- Job: front wall of a line marking robot's paint bay, and the shelf ahead of its top edge that carries controls and aerials.
- Datum: centreline, tub floor, and the wall's face towards the paint jug; y runs forward.
- It stands on the tub floor between two side plates 194 mm apart, which support wall and shelf along both edges. Shelf top: 442 mm up.
- Stop button (22.3 mm hole) at x -50, y 25. Three keys (12 mm thread) at x -9, 23 and 55, y 25.
- Satellite aerial, 100 mm across with an M16 stud, at x 0, y 142; it needs metal under its whole base.
- Tablet aerial, M12 stud, at x 72, y 172.
- Loads: a 200 N slap on the stop button.
- Outdoors, with spilt paint. 1,000 a year.

Wall and shelf meet along the edge where paint gets spilt, so I make them one piece of sheet with a single fold and no seam there. It is 3 mm 5052, laser cut, folded at 4 mm inside radius, and powder coated once it is welded in.

The shelf runs 195 mm forward. The satellite aerial's base ends at 192 mm, so it has metal under all of it and the shelf serves as its ground plane.

A 200 N slap on the stop button, 47 mm from one side plate, gives 7.1 N m in the 194 mm span. Carried by a strip 100 mm wide, less the button's hole, that is 61 MPa, about a third of the sheet's yield.

All holes are cut in the flat blank. The stop button's is nearest the fold, and its edge stays 7 mm from where the bend begins, so it keeps its shape. The aerial studs get 16.2 and 12.2 mm holes.

CAD program (CadQuery, mm):

```python
"""Bay front. The bay's front wall, bent over to carry the controls and, as its ground plane, the satellite antenna.

Drawn in the robot's own coordinates: the wall's face towards the jug is at y = 80, and the tub floor at z = 79.
"""

import cadquery as cq

BEND_R = 4  # inside radius
GLAND_HOLE = 16.2
BAY_X = 97
BAY_T = 3
BAY_FRONT = 80
PANEL_Z = 521
SHELF_Y, ANTENNA_Y, TABLET_AT = 275, 222, (72, 252)
STOP_AT, STOP_HOLE = (-50, 105), 22.3  # IEC 60947-5-1, 22 mm
KEYS_AT, KEY_HOLE = [(x, 105) for x in (-9, 23, 55)], 12.2
TUB_T = 4
TUB_Z = 75
RADIO_HOLE = 12.2
TUB_FLOOR = TUB_Z + TUB_T

outer_r = BEND_R + BAY_T
wall = (
    cq.Workplane("YZ")
    .moveTo(BAY_FRONT, TUB_FLOOR)
    .lineTo(BAY_FRONT, PANEL_Z - outer_r)
    .tangentArcPoint((outer_r, outer_r))
    .lineTo(SHELF_Y, PANEL_Z)
    .lineTo(SHELF_Y, PANEL_Z - BAY_T)
    .lineTo(BAY_FRONT + outer_r, PANEL_Z - BAY_T)
    .tangentArcPoint((-BEND_R, -BEND_R))
    .lineTo(BAY_FRONT + BAY_T, TUB_FLOOR)
    .close()
    .extrude(BAY_X, both=True)
)

result = (
    wall.copyWorkplane(cq.Workplane("XY", origin=(0, 0, PANEL_Z)))
    .pushPoints([STOP_AT]).hole(STOP_HOLE)
    .pushPoints(KEYS_AT).hole(KEY_HOLE)
    .pushPoints([(0, ANTENNA_Y)]).hole(GLAND_HOLE)
    .pushPoints([TABLET_AT]).hole(RADIO_HOLE)
)
```
